- The hard root of a soft silicone sensor strip: it holds the strip to a swivel bearing and carries a small board.
- Datum: swivel axis, z = 0 at the strip's underside, x toward the fingertip.
- Bearing below: 6 mm bore, floor from z -1.1 to -2.8, with a curved slot of 1.8 to 4.2 mm radius and 76° of arc, centred on -x. Travel must end at ±20°.
- Thrust washer: 13.4 × 9.4 mm, top at z -0.8.
- Board above: underside at z 1.1. Four soldered wire ends poke through it at x -2.9, 0.9 mm apart along y. On the axis it has a 2.2 mm hole, and the silicone above it one of 2.6 mm, for the end of the screw.
- A 2 × 6 mm thread-cutting screw with an 8 mm head comes from below. It must leave 0.25 mm of end play under the bearing's floor.
- Silicone is injected and heat-cured round everything above z = 0, and pulls with about 2 N.
- We need 750 a year.

One piece has to be journal, stop and anchorage, and survive the cure. PA12 does, and powder printing forms the undercut without a split tool.

A disc of 14 mm diameter and 0.8 mm thickness covers the washer. Under it a 5.7 mm journal runs to z -3.05, which is 0.25 mm past the bearing's floor, so the screw's head seats on the journal and never clamps the bearing. The key takes 36° of the 76° slot and leaves ±20°.

Above the disc the body widens from 9.5 to 11 mm diameter over 1.1 mm. The silicone closes round this dovetail and can't lift off. A pocket of 1.1 × 3.8 mm in the top makes room for the wires' ends.

The 1.65 mm pilot runs right through, for 4.15 mm of thread. It is drilled in a jig after printing, since a printed hole strays by more than the thread's depth.

The model, in build123d:

```python
"""Root anchor."""

from functools import cache
from build123d import *

ON = (Align.CENTER, Align.CENTER, Align.MIN)
GAP = 0.2  # play of printed and moulded pieces
LEAD_IN = 0.3
ISLAND_Z = 1.1
WIRE_PITCH = 0.9
WIRE_PAD = -2.9
DISC_D, DISC_T, DISC_NECK, DISC_KEY, JOURNAL_D, JOURNAL_PLAY = 14, 0.8, 9.5, 11, 5.7, 0.3
KEY_R, KEY_ARC = (2, 4), 36  # the journal's key, which ends the spread
WAFER_PILOT = 1.65
PAD_FLOOR = 1.7
PAD_Z = -DISC_T - JOURNAL_PLAY  # a pad's top, under its strip
JOURNAL_END = PAD_Z - PAD_FLOOR - 0.25  # the root screw seats on the journal, and leaves it end play
STOP_R = (2.5, 6.6)


def stop_sector(middle, arc, play=0, radii=STOP_R):
    """A piece of a ring about a pivot, for a stop lug or its groove."""
    with BuildSketch() as sector:
        Circle(radii[1] + play)
        Circle(radii[0] - play, mode=Mode.SUBTRACT)
        Polygon((0, 0), *[Vector(3 * radii[1], 0).rotate(Axis.Z, middle + arc * k / 4) for k in (-2, -1, 0, 1, 2)], align=None, mode=Mode.INTERSECT)
    return sector.sketch


@cache
def make_root_anchor(bore=WAFER_PILOT):
    with BuildPart() as anchor:
        with BuildSketch(Plane.XZ):
            Polygon((0, JOURNAL_END), (JOURNAL_D / 2 - LEAD_IN, JOURNAL_END), (JOURNAL_D / 2, JOURNAL_END + LEAD_IN), (JOURNAL_D / 2, -DISC_T), (DISC_D / 2, -DISC_T),
                    (DISC_D / 2, 0), (DISC_NECK / 2, 0), (DISC_KEY / 2, ISLAND_Z), (0, ISLAND_Z), align=None)  # the dovetail keys it into the skin
        revolve(axis=Axis.Z)
        extrude(Pos(0, 0, -DISC_T) * stop_sector(180, KEY_ARC, radii=KEY_R), -JOURNAL_END - DISC_T, dir=(0, 0, -1))
        if bore:
            Hole(bore / 2)
            with Locations((WIRE_PAD, 0)):  # room for the wires' ends, under the board
                Box(WIRE_PITCH + GAP, 4 * WIRE_PITCH + GAP, ISLAND_Z, align=ON, mode=Mode.SUBTRACT)
    return anchor.part


result = make_root_anchor()
```
